Two round service hatches in the cast lid of a robot head must keep out dust and the damp of daily wiping. This seal lies between a flat 156 mm cover plate and a milled rim of the same outside diameter, whose opening is 126 mm. Six M4 screws on a 141 mm circle pass through it and draw the plate down. Expect temperatures from 5 °C to about 70 °C, no pressure difference to speak of, and a hatch that is opened now and then for service. The yearly need is 120.

With no pressure to hold, the seal only has to follow two flat faces under light screw force. Closed-cell EPDM foam does that: it does not soak up water, and it yields easily between screws that stand about 70 mm apart.

The sheet is 3 mm thick and is squeezed to 2 mm, a third of its thickness, which takes up small unevenness in the rim and plate. Nothing but the fitter's hand limits the squeeze, so the screws are tightened evenly.

The ring fills the rim, 156 mm outside and 126 mm inside, so it neither hangs into the opening nor stands out past the plate. Its six holes are 4.5 mm, which leaves 5.25 mm of foam on each side of a screw. A laser cuts outline and holes together from flat sheet, so 120 a year need no cutting die.

The part in CadQuery (millimetres):

```python
"""Hatch gasket."""

import cadquery as cq

HATCH_D = 156
HATCH_RIM = 15
GASKET_T = 3

clearance = 4.5
thickness = GASKET_T
opening = HATCH_D - 2 * HATCH_RIM

result = (
    cq.Workplane("XY")
    .circle(HATCH_D / 2)
    .circle(opening / 2)
    .extrude(thickness)
    .cut(
        cq.Workplane("XY")
        .polarArray((HATCH_D - HATCH_RIM) / 2, 0, 360, 6)
        .circle(clearance / 2)
        .extrude(thickness)
    )
)
```
